Under the head of a 3D printer hangs a heater block at up to 270 °C. This part keeps fingers off it from the side and guides cooling air down past it. The datum is the nozzle's axis at the head's underside; y is to the rear.

- The head's shell above is round in front, radius 18.7, and flat behind at y 24.
- The underside has 1.8 mm pilot holes, 5.4 mm deep, at (±14.2, 19.8). At the front is a slot over 28° of arc, 3.9 mm deep. It reaches out to radius 18.5 at its mouth and to 19.9 above 2.6 mm. Toward the nozzle it is open to the head's air duct, so a hook can go up behind the ledge and then move forward.
- The block in its insulation fills x ±10, y -10.5 to 13, down to 10.4 mm; its front corners are cut off. Keep 3 mm of air.
- The nozzle's tip is 14.5 mm down and must stand free.
- Leads leave to the left at y 7 and y -5.6, about 3 mm down.
- The wall may reach 75 °C.
- 3,000 a year.

The skirt continues the shell's outline and draws in by 4.5 mm over its 13 mm of depth, so the nozzle stands 1.5 mm clear below. It is open underneath, and the air leaves round the nozzle. With a 1.6 mm wall, more than 3 mm of air remains round the insulated block.

ABS suits a wall at 75 °C, where PLA would sag and PETG would be near softening.

A hook at the front, 3.6 mm high with a 1.2 mm barb, goes into the head's slot. Two 2.2 mm screws hold the rear, in 7 mm posts. So no screw is needed at the front, and the skirt comes off easily to reach the nozzle.

An opening in the left wall, 20 mm wide and 8 mm high, lets both pairs of leads out and is too low for a 12 mm finger. The part prints on its lower rim with the hook on top; stepped layers bridge the screws' counterbores.

The part in CadQuery (millimetres):

```python
"""Head skirt. Shrouds the heater block; the fan's air passes between them and leaves round the nozzle. It hooks in at the front and is screwed at the rear.
The origin is on the nozzle's axis, 11.5 above the head's underside; z points up."""

import cadquery as cq

SIDES = (-1, 1)
LAYER = 0.2
SMALL_HOLE = 2.5
SMALL_HEAD = 4.6
BOSS_D = 7
HEAD_R = 18.7
HEAD_BACK = 24
HEAD_CORNER = 4
PLATFORM_Z = (-11.5, -4, -0.5)  # underside, rim, foot of the shell
SKIRT_ROWS = [(0, 0.3), (5, 0.6), (9, 1.8), (11.6, 3.3), (13, 4.5)]  # depth, inset
SKIRT_WALL, SKIRT_FOOT, SKIRT_NOTCH = 1.6, 1.2, (20, 8)
SKIRT_SCREW, SKIRT_LUG = (14.2, 19.8), 2
HOOK_H = 3.6
HOOK_BARB = 1.2
HOOK_ARC = 24
HEATER_Y = 7
THERMISTOR_Y = -5.6
LOW = (True, True, False)


def d_shape(radius, back, z, corner=HEAD_CORNER, front=0):
    """The head's plan: round in front and flat behind."""
    return (
        cq.Workplane("XY", origin=(0, 0, z))
        .moveTo(-radius, -front)
        .threePointArc((0, -front - radius), (radius, -front))
        .lineTo(radius, back - corner)
        .tangentArcPoint((radius - corner, back), relative=False)
        .lineTo(-radius + corner, back)
        .tangentArcPoint((-radius, back - corner), relative=False)
        .close()
    )


def bridge_steps(hole, bore):
    """A slot and a square, one layer each, upward from a counterbore's roof: the printer bridges it without support."""
    return (
        cq.Workplane("XY")
        .circle(bore / 2)
        .extrude(LAYER)
        .intersect(cq.Workplane("XY").box(hole, bore, LAYER, centered=LOW))
        .union(cq.Workplane("XY").box(hole, hole, 2 * LAYER, centered=LOW))
    )


SKIRT_SCREWS = [(side * SKIRT_SCREW[0], SKIRT_SCREW[1]) for side in SIDES]


def skirt_hook(play=0, inward=0):
    """A tongue on the skirt's front rim with a barb that points forward; grown by play and inward, it is its pocket under the platform."""
    outer, arc = HEAD_R - SKIRT_ROWS[0][1], HOOK_ARC + 40 * play
    inner, top = outer - SKIRT_WALL - inward, HOOK_H + 3 * play
    barb = outer + HOOK_BARB + 3 * play
    return (
        cq.Workplane("XZ")
        .polyline([(inner, 0), (outer + play, 0), (outer + play, HOOK_BARB), (barb, 2 * HOOK_BARB + 2 * play), (barb, top), (inner, top)])
        .close()
        .revolve(arc, (0, 0, 0), (0, 1, 0))
        .rotate((0, 0, 0), (0, 0, 1), -90 - arc / 2)
        .translate((0, 0, PLATFORM_Z[0]))
    )


def skirt_loft(wall=0):
    """The skirt's outside, or the room inside that wall."""
    rows = [
        d_shape(HEAD_R - inset - wall, HEAD_BACK - inset - wall, PLATFORM_Z[0] - depth, HEAD_CORNER - wall).val()
        for depth, inset in SKIRT_ROWS
    ]
    return cq.Workplane(obj=cq.Solid.makeLoft(rows))


height, inset = SKIRT_ROWS[-1]
underside = cq.Workplane("XY", origin=(0, 0, PLATFORM_Z[0]))

room = (
    skirt_loft(SKIRT_WALL)
    .union(d_shape(HEAD_R - inset - SKIRT_FOOT, HEAD_BACK - inset - SKIRT_FOOT, PLATFORM_Z[0], HEAD_CORNER - SKIRT_FOOT).extrude(-height))
    # leaves a post in each rear corner
    .cut(underside.pushPoints(SKIRT_SCREWS).circle(BOSS_D / 2).extrude(-height))
)

skirt = skirt_loft().cut(room).union(skirt_hook())

for x, y in SKIRT_SCREWS:
    lug = (x, y, PLATFORM_Z[0] - SKIRT_LUG)
    skirt = (
        skirt
        .cut(cq.Workplane("XY", origin=lug).circle(SMALL_HOLE / 2).extrude(SKIRT_LUG))
        .cut(cq.Workplane("XY", origin=lug).circle(SMALL_HEAD / 2).extrude(-height))
        .cut(bridge_steps(SMALL_HOLE, SMALL_HEAD).translate(lug))
    )

# way out for the heater's and thermistor's leads
notch = (
    cq.Workplane("XY", origin=(-HEAD_R, (HEATER_Y + THERMISTOR_Y) / 2 + 1, PLATFORM_Z[0]))
    .rect(HEAD_R, SKIRT_NOTCH[0])
    .extrude(-SKIRT_NOTCH[1])
)
skirt = skirt.cut(notch)

result = skirt
```
